- One per wing, 400 a year: a support between the upper and lower skins of a drone's outer wing, against buckling in the sun.
- Datum: x out from the centreline, z up from the flat underside. The piece stands 118 ahead of the trailing edge.
- The lower skin's inside is at z = 0.95. The upper skin, less glue, is at z = 25.6 at x = 545 and 23.0 at x = 1285, where the tip begins.
- The upper skin is formed, and its thickness scatters by up to 0.2.
- A fitting on the boom's rib ends at x = 541.
- Ribs, 3 thick, start at x = 718, 900 and 1100, with slots 2.15 wide, open upward from mid-height.
- A servo and its frame fill x = 962 to 1056, counting both hands, up to z = 12.
- It is fitted from above before the upper skin.

The servo's bay cuts this line in two, yet the upper skin needs support across it. So I make one web that bridges the bay. An opening from x = 960 to 1058 rises to z = 17, which leaves 5 over the servo for leads, and a strip 7 high remains under the skin. The opening covers both hands, so the same piece fits either wing.

The web is laser-cut plywood, 2 thick to suit the ribs' slots. It starts at x = 545, 4 clear of the boom's fitting, and ends at 1285. Three slots, 3.15 wide and open at the bottom, drop over the ribs to mid-height.

The lower edge stands straight on the flat skin. The upper edge follows the wing but falls away by 0.18 towards both ends. The skin therefore beds on the middle first, and the glue takes up the scatter in thickness.

The part in build123d (millimetres):

```python
"""Outer front web, drawn lying flat: x is the brief's x, y is the brief's z, and the thickness runs along z."""

import functools
import math
from build123d import *

SKIN_BOND = 0.18  # glue line inside the skins of wing and tail, and between two formed halves
PLY = 3
THIN_PLY = 2
PLATE = 3
SLOT_PLAY = 0.15
SEMI_SPAN = 1300
ROOT_X = 116
ROOT_GAP = 0.3
TIP_CAP = 3
INCIDENCE = 2
ROOT_CHORD, TIP_CHORD, ROOT_THICK, TIP_THICK = 250, 210, 31, 24.5
WING_WEDGE, WING_FLAT, WING_EDGE = 13.5, 62, 2.4  # the straight rear of the section
UPPER_SKIN, LOWER_SKIN = 1.05, 0.95
SKIN_ROOT, SKIN_TIP = ROOT_X + ROOT_GAP, SEMI_SPAN - TIP_CAP
RIB_X = (260, 455, 718, 900, 1100)
SPAR_Y = -155
BOX = (50, 20)
BOX_FLANGE = (57, 2)
CONNECTOR_Y = -121
PITOT_X = 850
PITOT_D = 5
PITOT_Z = 8.6
BOOM_X = 520
BOOM_RIB = 18
SPIGOT = 12
AILERON = (574, 50, WING_WEDGE, WING_EDGE)
AILERON_X = 1009
HINGE_GAP = 1
CUT = Mode.SUBTRACT
X, Y, Z = Vector(1, 0, 0), Vector(0, 1, 0), Vector(0, 0, 1)


def tan(degrees):
    return math.tan(math.radians(degrees))


def about(middle, size):
    return middle - size / 2, middle + size / 2


def window(x, y, radius=0, mode=CUT):
    """A rectangle of a sketch between two values on each axis."""
    with Locations((sum(x) / 2, sum(y) / 2)):
        size = abs(x[1] - x[0]), abs(y[1] - y[0])
        RectangleRounded(*size, radius, mode=mode) if radius else Rectangle(*size, mode=mode)


def flat(sketch, thickness):
    with BuildPart() as plate:
        extrude(sketch, amount=thickness, dir=Z)
    return plate.part


def steps(first, last, count):
    return [first + (last - first) * k / count for k in range(count + 1)]


def nose_curve(spans, inset):
    """An aerofoil's curve through cubic Bezier spans from the leading edge aft, moved to its right by inset."""
    points, rates = [], []
    for k, span in enumerate(spans):
        a, b, c, d = map(Vector, span)
        for t in steps(0, 1, 8)[bool(k):]:
            rate = ((b - a) * (1 - t) ** 2 + (c - b) * 2 * t * (1 - t) + (d - c) * t * t) * (3 / 8)
            points.append(a * (1 - t) ** 3 + b * 3 * t * (1 - t) ** 2 + c * 3 * t * t * (1 - t) + d * t ** 3 + Vector(rate.Y, -rate.X).normalized() * inset)
            rates.append(rate)
    points[0] = Vector(spans[0][0]) + X * abs(inset)
    return Edge.make_spline(points, [rates[0], rates[-1]], parameters=list(range(len(points))), scale=False)


def foil_side(chord, nose, high, flat_length, wedge, edge, inset=0, crest_share=0.33):
    """The curved front of an aerofoil's upper side. The trailing edge is at x = 0; the last flat_length is a straight wedge."""
    crest, handle = -chord * (1 - crest_share), 0.23 * (chord - flat_length)
    ease, rise = 0.3 * (-flat_length - crest), high - nose
    front = [(-chord, nose), (-chord + 0.04 * rise, nose + rise / 2), (crest - handle, high), (crest, high)]
    rear = [(crest, high), (crest + handle, high), (-flat_length - ease, edge + (flat_length + ease) * tan(wedge)), (-flat_length, edge + flat_length * tan(wedge))]
    return nose_curve([front, rear], inset)


def on_wedge(y, wedge, edge, inset=0):
    return y, edge - y * tan(wedge) - inset / math.cos(math.radians(wedge))


def wing_size(x):
    """Chord, height of the leading edge and thickness."""
    share = (x - ROOT_X) / (SEMI_SPAN - ROOT_X)
    chord = ROOT_CHORD + (TIP_CHORD - ROOT_CHORD) * share
    return chord, LOWER_SKIN + chord * tan(INCIDENCE), ROOT_THICK + (TIP_THICK - ROOT_THICK) * share


def wing_upper(x, inset=0):
    return foil_side(*wing_size(x), WING_FLAT, WING_WEDGE, WING_EDGE, inset)


def wing_lower(x, inset=0):
    chord, nose, _ = wing_size(x)
    return nose_curve([[(-chord, nose), (-chord + 0.2, 0.3 * nose), (-0.9 * chord, 0), (-0.74 * chord, 0)]], -inset)


CAP_FOOT = LOWER_SKIN + SKIN_BOND
AILERON_INNER = AILERON_X - AILERON[0] / 2 - 1
AILERON_EDGE = -AILERON[1] - HINGE_GAP / 2  # of the wing, ahead of the aileron
REAR_WEB_Y = AILERON_EDGE - 5 - THIN_PLY
SPAR_ROOT, SPAR_TIP, BOOM_RIB_X = SKIN_ROOT + PLATE, SKIN_TIP - SPIGOT, about(BOOM_X, BOOM_RIB)
BOX_X, BOX_Y, BOX_Z = (SPAR_ROOT + BOX_FLANGE[1], BOOM_RIB_X[0]), about(CONNECTOR_Y, BOX[0]), (CAP_FOOT, CAP_FOOT + BOX[1])
WEBS = {  # y of the middle, first and last x
    "Nose web": (-190, SPAR_ROOT + 9, SPAR_TIP),
    "Box web": (CONNECTOR_Y, *BOX_X),
    "Inner middle web": (BOX_Y[1] + THIN_PLY / 2, *BOX_X),
    "Inner web": (-61, SPAR_ROOT, BOOM_RIB_X[0]),
    "Outer front web": (-118, BOOM_RIB_X[1] + SPIGOT + 4, SPAR_TIP),
    "Outer middle web": (-83, BOOM_RIB_X[1], SPAR_TIP),
    "Rear web": (REAR_WEB_Y + THIN_PLY / 2, BOOM_RIB_X[1], SPAR_TIP),
    "Edge web": (-35, SPAR_ROOT, RIB_X[2]),
}
SERVO_ARCH, ARCH_CROWN = about(AILERON_X, 98), 7  # the outer webs bridge the servo's bay


@functools.cache
def wing_room(x, y):
    """Floor and ceiling between the skins, less the glue lines."""
    def height(curve, behind_it):
        return curve.intersect(Axis((y, 0, 0), Y)).vertices()[0].Y if y < (curve @ 1).X else behind_it

    inset = UPPER_SKIN + SKIN_BOND
    return height(wing_lower(x, CAP_FOOT), CAP_FOOT), height(wing_upper(x, inset), on_wedge(y, WING_WEDGE, WING_EDGE, inset)[1])


def half_laps():
    """Where a rib crosses a web: x, y and the height at which their slots meet."""
    for y, first, last in WEBS.values():
        for x in RIB_X:
            passes = not BOX_Y[0] < y < BOX_Y[1] + THIN_PLY if x < BOOM_X else x < AILERON_INNER or y < REAR_WEB_Y
            if first < x < last and passes:
                yield x, y, round(sum(wing_room(x, y)) / 2, 1)


name = "Outer front web"

y, first, last = WEBS[name]
rooms = [(x, *zip(*(wing_room(x, face) for face in about(y, THIN_PLY)))) for x in steps(first, last, round((last - first) / 130))]
on_box = first < BOOM_X and BOX_Y[0] < y < BOX_Y[1]
relief = SKIN_BOND * (name == "Outer front web")  # it beds from its middle under the crown, where the formed skin's thickness scatters most
foot = [(x, BOX_Z[1] if on_box else LOWER_SKIN if y > SPAR_Y else max(floors)) for x, floors, _ in rooms]
top = [(x, min(ceilings) - relief * abs(2 * x - first - last) / (last - first)) for x, _, ceilings in rooms]
with BuildSketch() as outline:
    Polygon(*foot, *reversed(top), align=None)
    for x, at, z in half_laps():
        if at == y:
            window(about(x + PLY / 2, PLY + SLOT_PLAY), (0, z))
    if y < SPAR_Y:
        window(about(PITOT_X, PITOT_D + 1), (-10, PITOT_Z + PITOT_D / 2 + 0.5), 2.5)
    elif name.startswith("Outer"):
        window(SERVO_ARCH, (-10, round(wing_room(AILERON_X, y)[1] - ARCH_CROWN)), 4)

result = flat(outline.sketch, THIN_PLY)
```
